- Pulls a cable's conductor up against a fixed copper tongue. Datum: middle of the tongue's underside; the conductor enters from −y.
- Conductors: 16 to 50 mm² stranded, gauge A9 of IEC 60947-1.
- The tongue is 9 wide and 3 thick, with a 1.5 mm plate on it. Above the plate a nut bar, 10 × 6 with 1 mm corner radii and 13 long across the tongue, carries this part. A screw lifts the bar with up to 4.5 kN.
- Guiding chamber: 13.9 wide, 21 long, roof 22.8 above the datum.
- The entry's sill lies 10.6 below the datum. No strand may slip in beneath the part when it is partly closed. In front of the chamber there is a well, 9.6 wide and 5.1 long, for whatever prevents this.
- 60,000 a year, for indoor switchgear.

A closed force path wants a stirrup: two legs and a floor, bent from 1.8 mm C45 strip, 20 mm long. Inside it is 9.4 mm wide, and fully open it leaves 10.8 mm under the tongue. It is formed soft with 3 mm inside radii, then hardened and coated with zinc flake, which brings no hydrogen into the hard steel.

The nut bar passes a window of 10.4 × 6.2 mm in each leg. The bridge of 2.6 mm above each window is the weakest place. As a beam built in at both ends it sees 2250 × 10.4 / 12 / 2.03 mm³ = 960 MPa, against a yield of about 1,200. Soft steel would not do.

From the floor's front edge a neck, 3 mm wide, leads to an apron 8.6 mm wide, which bends down. It reaches 7.7 mm below the floor's upper face, so even with the clamp shut to 2 mm only about 1 mm stays open between apron and sill. An apron only 3 mm high would leave a gap of 2.8 × 2.9 mm under the floor on each side of the neck, and a 1.7 mm strand of a 16 mm² conductor could slip through. So the apron's full width of 8.6 mm runs on up through the bend, to 1.5 mm from the floor's front edge. The slots of 1.5 mm that remain beside the neck are too narrow for that strand, and keep the apron clear of the bends between floor and legs.

CAD program (FreeCAD, mm):

```python
"""Clamp frame. A stirrup that hangs on the nut by two windows and draws the conductor against the tongue.

Origin: middle of the floor's upper face, 10.8 below the tongue's underside when the clamp is fully open.
"""

import FreeCAD as App
import Part
from FreeCAD import Vector

PLAY = 0.2
LINK_T = 3
CAGE_T, CAGE_L, CAGE_IN, CAGE_OPEN, CAGE_R, BRIDGE = 1.8, 20, 9.4, 10.8, 3, 2.6
APRON_W, APRON_NECK, APRON_SLOT, APRON_R, APRON_Z = 8.6, 3, 1.5, 2.7, -7.7
NUT_W, NUT_T, NUT_R, PRESSURE_T = 10, 6, 1, 1.5
NUT_WINDOW = (NUT_W + 2 * PLAY, NUT_T + PLAY)
CAGE_H = CAGE_OPEN + LINK_T + PRESSURE_T
EPS = 1e-5


def block(x, y, z):
    """A box between these (low, high) limits."""
    return Part.makeBox(x[1] - x[0], y[1] - y[0], z[1] - z[0], Vector(x[0], y[0], z[0]))


def round_floor(box, z, r):
    """Round the two edges along y at height z of a box centred on y."""
    edges = [e for e in box.Edges
             if abs(e.CenterOfMass.z - z) < EPS and abs(e.CenterOfMass.y) < EPS]
    return box.makeFillet(r, edges)


def round_back(box, y, z, r):
    """Round the edge along x at this y and z."""
    edges = [e for e in box.Edges
             if abs(e.CenterOfMass.y - y) < EPS and abs(e.CenterOfMass.z - z) < EPS]
    return box.makeFillet(r, edges)


# leg, floor, leg
top = CAGE_H + NUT_T + BRIDGE
x_in, x_out = CAGE_IN / 2, CAGE_IN / 2 + CAGE_T
outside = block((-x_out, x_out), (-CAGE_L / 2, CAGE_L / 2), (-CAGE_T, top))
inside = block((-x_in, x_in), (-CAGE_L / 2 - 1, CAGE_L / 2 + 1), (0, top + 1))
cage = round_floor(outside, -CAGE_T, CAGE_R + CAGE_T).cut(round_floor(inside, 0, CAGE_R))

window_top = CAGE_H + NUT_T
window = block((-CAGE_IN, CAGE_IN), (-NUT_WINDOW[0] / 2, NUT_WINDOW[0] / 2),
               (window_top - NUT_WINDOW[1], window_top))
window = window.makeFillet(NUT_R, [e for e in window.Edges if abs(e.CenterOfMass.x) < EPS])
cage = cage.cut(window)

# the apron shuts the way beneath the frame as it closes
y_in = -CAGE_L / 2 - APRON_R
y_out = y_in - CAGE_T
apron_outside = block((-APRON_W / 2, APRON_W / 2), (y_out, 0), (APRON_Z, 0))
apron_inside = block((-APRON_W / 2 - 1, APRON_W / 2 + 1), (y_in, 1), (APRON_Z - 1, -CAGE_T))
apron = round_back(apron_outside, y_out, 0, APRON_R + CAGE_T).cut(
    round_back(apron_inside, y_in, -CAGE_T, APRON_R))

# only the neck reaches the floor; the slots beside it are too narrow for a strand
for x in ((-APRON_W, -APRON_NECK / 2), (APRON_NECK / 2, APRON_W)):
    apron = apron.cut(block(x, (-CAGE_L / 2 - APRON_SLOT, 1), (APRON_Z - 1, 1)))

result = cage.fuse(apron).removeSplitter()
Part.show(result)
```
